A stepper motor with a brake stands upright above a ball screw and must be centred on it. The datum is the screw's axis at the bed's top face, y toward the back. The bed has M5 threads at (±39, 4) and (±39, 22). Its top face spans x ±49.5 and y −10 to 31, less a channel 40 mm wide for the screw, open to the front and reaching back to y 23. The motor, 57 mm square and 1.15 kg, has a 38.1 mm pilot and four M4 screws on a 47.14 mm square, put in from above through its 5 mm flange. A coupling 25 mm across turns below and ends 1 mm under the datum. A housing leaves x ±50, y −61 to 31 free. Torque is 1.2 N m; the screw's thrust is taken elsewhere. 200 units a year, indoors.

The motor sits partly ahead of the bed, so the plate rests on the bed at the back, 94 mm wide, and carries the motor forward on a nose 62 mm wide.

Loads are small: 1.2 N m at about 40 mm is 1,200 / (4 × 40) = 7.5 N a screw. Threads and heads settle the thickness instead. With 10 mm, the motor's M4 × 12 screws get 7 mm of thread, and the countersunk M5 heads still have about 7 mm of metal under them.

The bed's screws lie 10.5 mm outside the motor's flanks. Plate and motor can be joined on the bench, set down over the coupling and screwed to the bed with a straight driver.

I mill it from 6061, as the 38.2 mm pilot bore must agree with both hole patterns. Its 0.1 mm of play is left to the flexible coupling.

CAD program (CadQuery, mm):

```python
"""Z motor plate. The brief's datum, the screw's axis at the bed's top face, lies at (0, 100, 280) here."""

import cadquery as cq

CLEARANCE = {3: 3.4, 4: 4.5, 5: 5.5, 6: 6.6}

MOTOR_HOLES = 47.14
MOTOR_PILOT = 38.1
BRIDGE_Y = 680
CARRIAGE_FACE = -4
BIT_Y = 545
Z_BACK = BRIDGE_Y + CARRIAGE_FACE - BIT_Y
Z_SEAT = 90
Z_BED = (8, 280)
SCREW_Y = 100
Z_MOTOR_Z = 290
Z_TOP_SCREWS = [(x, y - SCREW_Y) for x in (-39, 39) for y in (104, 122)]

half = [(31, SCREW_Y - 31), (31, Z_SEAT + 2), (47, Z_SEAT + 2), (47, Z_BACK - 1)]

part = (
    cq.Workplane("XY", origin=(0, 0, Z_BED[1]))
    .polyline(half + [(-x, y) for x, y in reversed(half)])
    .close()
    .extrude(Z_MOTOR_Z - Z_BED[1])
)

# Inner corners, then the narrow end's, then the outer ones
part = (
    part.edges("|Z")
    .filter(lambda e: abs(e.Center().x) < 40 and e.Center().y > 80)
    .fillet(6)
)
part = part.edges("|Z and <Y").fillet(3)
part = part.edges("|Z and (<X or >X)").fillet(2)

# Motor pilot, tapped M4 motor holes and countersunk M5 clearance holes
part = (
    part.faces(">Z")
    .workplane(origin=(0, SCREW_Y, Z_MOTOR_Z))
    .hole(MOTOR_PILOT + 0.1)
    .faces(">Z")
    .workplane(origin=(0, SCREW_Y, Z_MOTOR_Z))
    .rarray(MOTOR_HOLES, MOTOR_HOLES, 2, 2)
    .hole(4)
    .faces(">Z")
    .workplane(origin=(0, SCREW_Y, Z_MOTOR_Z))
    .pushPoints(Z_TOP_SCREWS)
    .cskHole(CLEARANCE[5], 2 * 1.12 * 5, 90)
)

result = part
```
